Closes the battery opening in the flat rear wall of a robot's plastic skirt. A technician takes it off with a screwdriver and bare hands.

Heights are from the floor, widths from the centreline.

- Opening: 284 mm wide, top edge at 179, top corners R18, open at the bottom, where the skirt ends at 24. The wall is 4 mm ABS, and the hatch should lie flush in it.
- Two steel posts stand 4 mm behind the wall's outer face, with M3 threads at 126 mm each side, 50 and 121 high.
- The battery's handle ends 2 mm behind the wall's inner face.
- The floor plate behind the lower edge has a notch 136 mm wide and 21.5 mm deep in the middle, free for fingers.
- No load but knocks from feet.
- Painted to match the skirt; 120 a year.

With the battery's handle only 2 mm behind, there is no room for ribs or a turned edge. A flat plate does the job, so I rout it from 4 mm ABS sheet and countersink the holes on the same machine. A laser would melt the edges and give off poisonous fumes, hydrogen cyanide among them. It matches the wall in thickness and lies flush when it rests on the posts.

It is 0.4 mm smaller than the opening at the sides and top: 283.2 mm wide, top edge at 178.6, corners R17.6. That is enough for paint and still a tidy seam.

Four countersunk M3 holes at the posts' threads keep the heads out of the way of feet.

The lower edge has a tapered notch, 130 mm wide at the bottom, 96 at the top and 15 high. It sits over the notch in the floor plate, so once the screws are out, fingers reach behind the edge and pull the hatch off.

The part in build123d (millimetres):

```python
"""Battery hatch, drawn lying flat: y is the height from the floor, and z runs outward from the inner face."""

from build123d import *

SKIRT_Z = 24
WALL = 4
SEAM = 0.4
HATCH_W, HATCH_TOP, HATCH_R, HATCH_NOTCH = 284, 179, 18, (130, 96, 15)
HATCH_SCREW_X, HATCH_SCREW_Z = 126, (50, 121)
METRIC = {2.5: (0.45, 2.05, 2.9, 4.5, 2), 3: (0.5, 2.5, 3.4, 5.5, 2.5), 4: (0.7, 3.3, 4.5, 7, 3), 5: (0.8, 4.2, 5.5, 8.5, 4),
          6: (1, 5, 6.6, 10, 5), 8: (1.25, 6.8, 9, 13, 6), 12: (1.75, 10.2, 13.5, 18, 10)}
CUT = Mode.SUBTRACT


def polygon(points, plane=Plane.XY):
    return plane * Face(Wire.make_polygon(points))


def section(points, lead_in=0.0):
    """Half section of a round piece from (radius, height) corners, with its outside square corners chamfered."""
    corners = [Vector(*p) for p in points]
    turn = sum(a.cross(b).Z for a, b in zip(corners, corners[1:] + corners[:1]))
    broken = []
    for before, corner, after in zip(corners[-1:] + corners, corners, corners[1:] + corners[:1]):
        a, b = before - corner, after - corner
        if lead_in and corner.X > 0 and abs(a.dot(b)) < 1e-6 and b.cross(a).Z * turn > 0 and min(a.length, b.length) > 2.4 * lead_in:
            broken += [corner + a.normalized() * lead_in, corner + b.normalized() * lead_in]
        else:
            broken.append(corner)
    return polygon(broken, Plane.XZ)


def hole_tool(points):
    return Solid.revolve(section([(0, points[0][1]), *points, (0, points[-1][1])]), 360, Axis.Z)


def countersunk(m, depth, above=1.0):
    """For ISO 10642."""
    head, shank = 1.12 * m, METRIC[m][2] / 2
    return hole_tool([(head, above), (head, 0), (shank, shank - head), (shank, -depth)])


def holes(tool, places):
    add([place * tool for place in places], mode=CUT)


def opening(width, top, radius, plane):
    """An opening that is round at its top corners and runs out at the bottom of the skirt."""
    with BuildSketch(plane) as s:
        RectangleRounded(width, 2 * top, radius)
    return s.sketch


HATCH_SCREWS = [Pos(s * HATCH_SCREW_X, z, WALL) for s in (-1, 1) for z in HATCH_SCREW_Z]

wide, narrow, high = HATCH_NOTCH
with BuildPart() as p:
    with BuildSketch():
        add(opening(HATCH_W - 2 * SEAM, HATCH_TOP - SEAM, HATCH_R - SEAM, Plane.XY))
        Polygon((-HATCH_W, -HATCH_TOP), (HATCH_W, -HATCH_TOP), (HATCH_W, SKIRT_Z), (wide / 2, SKIRT_Z), (narrow / 2, SKIRT_Z + high),
                (-narrow / 2, SKIRT_Z + high), (-wide / 2, SKIRT_Z), (-HATCH_W, SKIRT_Z), align=None, mode=CUT)
    extrude(amount=WALL)
    holes(countersunk(3, WALL), HATCH_SCREWS)

result = p.part
```
